A pipetting tip is raised and lowered by a toothed rod. A motor at the rear of the arm turns a long square shaft, and this part passes the motion to the rod while its channel travels along the shaft.
- Shaft: ground stainless, 4 mm square. The part must slide on it by hand force over 374 mm.
- Rod: stainless rack, module 1, 20° pressure angle, 6 mm thick. Its pitch line is 9 mm from the shaft's axis.
- Housing: two flat walls 6.04 mm apart, each with an 8.1 mm hole on the shaft's axis. The walls are 1.2 and 1.38 mm thick and push the part along. Neighbouring channels pass close outside, so nothing may stand out of the walls. Between them the pocket is 21 mm wide.
- Torque: 400 N mm, both ways. Stroke of the rod: 210 mm.
- The rod's weight always hangs on the teeth.
- Eight per machine, 2,400 a year.

With a module 1 rack 9 mm from the axis, the pinion has 18 teeth, just above the 17 or so at which a 20° tooth would be undercut. One turn moves the rod 56.5 mm, so the full stroke takes 3.7 turns.

Brass C360 suits it because both partners are stainless, and stainless sliding on stainless tends to seize. The blank is turned, the teeth are hobbed and the square bore is broached.

The tooth force is 400 / 9 = 44 N. On teeth 5.9 mm wide with a form factor of 0.31 that gives 44 / (5.9 x 1 x 0.31) = 24 MPa, which brass carries easily.

The 8 mm hub is 8.2 mm long, 4.1 mm to each side of the teeth's middle, and runs directly in both walls. The teeth have 0.07 mm of play at each wall, so the housing carries the pinion along closely. When the thinner wall pushes, the hub stays 0.05 mm inside that wall's outer face; a hub 8.4 mm long would stand 0.05 mm out of it.

The bore has 0.03 mm of play at each face of the shaft so that it slides. This allows about 0.27 mm of lost motion at the rod, which the rod's weight holds to one side.

CAD program (build123d, mm):

```python
"""Z pinion."""

from math import acos, cos, pi, radians, sin, tan
from build123d import *

UP = Vector(0, 0, 1)
SIDES = (-1, 1)
CUT = Mode.SUBTRACT
SQUARE = 4
MODULE = 1
TEETH = 18
BACKLASH = 0.1
RACK_T = 6
HUB_D = 8
PLAY = 0.1
GROOVE = RACK_T + PLAY


def block(xs, ys, zs, mode=Mode.ADD):
    with Locations((min(xs), min(ys), min(zs))):
        Box(*[abs(b - a) for a, b in (xs, ys, zs)], align=Align.MIN, mode=mode)


def turned(start, *steps, mode=Mode.ADD):
    """A stepped round about z; each step is (diameter, the z at which it ends)."""
    outline = [(0, start)]
    for d, z in steps:
        outline += [(d / 2, outline[-1][1]), (d / 2, z)]
    spun(outline + [(0, z)], mode)


def spun(outline, mode=Mode.ADD):
    with BuildSketch(Plane.XZ) as sketch:
        Polygon(*outline, align=None)
    revolve(sketch.sketch, Axis.Z, mode=mode)


def squared(start, end, play=0, mode=Mode.ADD):
    """The 4 mm square shaft."""
    half = SQUARE / 2 + play
    block((-half, half), (-half, half), (start, end), mode)


def gear(module, start, end):
    """Involute teeth of 20 degrees; one tooth lies on +x."""
    pitch = module * TEETH / 2
    base, tip, root = pitch * cos(radians(20)), pitch + module, pitch - 1.25 * module

    def flank(r, side):
        a, b = acos(min(base / r, 1)), radians(20)
        half = (pi * module / 2 - BACKLASH) / (2 * pitch) + tan(b) - b - tan(a) + a
        return r * cos(half), side * r * sin(half)

    with BuildSketch() as tooth:
        with BuildLine():
            for s in SIDES:
                Line((0, 0), flank(base, s))
                ThreePointArc(flank(base, s), flank(pitch + module / 4, s), flank(tip, s))
            ThreePointArc(flank(tip, -1), (tip, 0), flank(tip, 1))
        make_face()
    with BuildSketch(Plane.XY.offset(start)) as wheel:
        Circle(root)
        with PolarLocations(0, TEETH):
            add(tooth.sketch)
    extrude(wheel.sketch, end - start, dir=UP)


seat = squared

with BuildPart() as p:
    turned(-4.1, (HUB_D, 4.1))  # stays inside the thinner wall when that wall pushes
    gear(MODULE, PLAY - GROOVE / 2, GROOVE / 2 - PLAY)
    seat(-4.1, 4.1, 0.03, CUT)

result = p.part
```
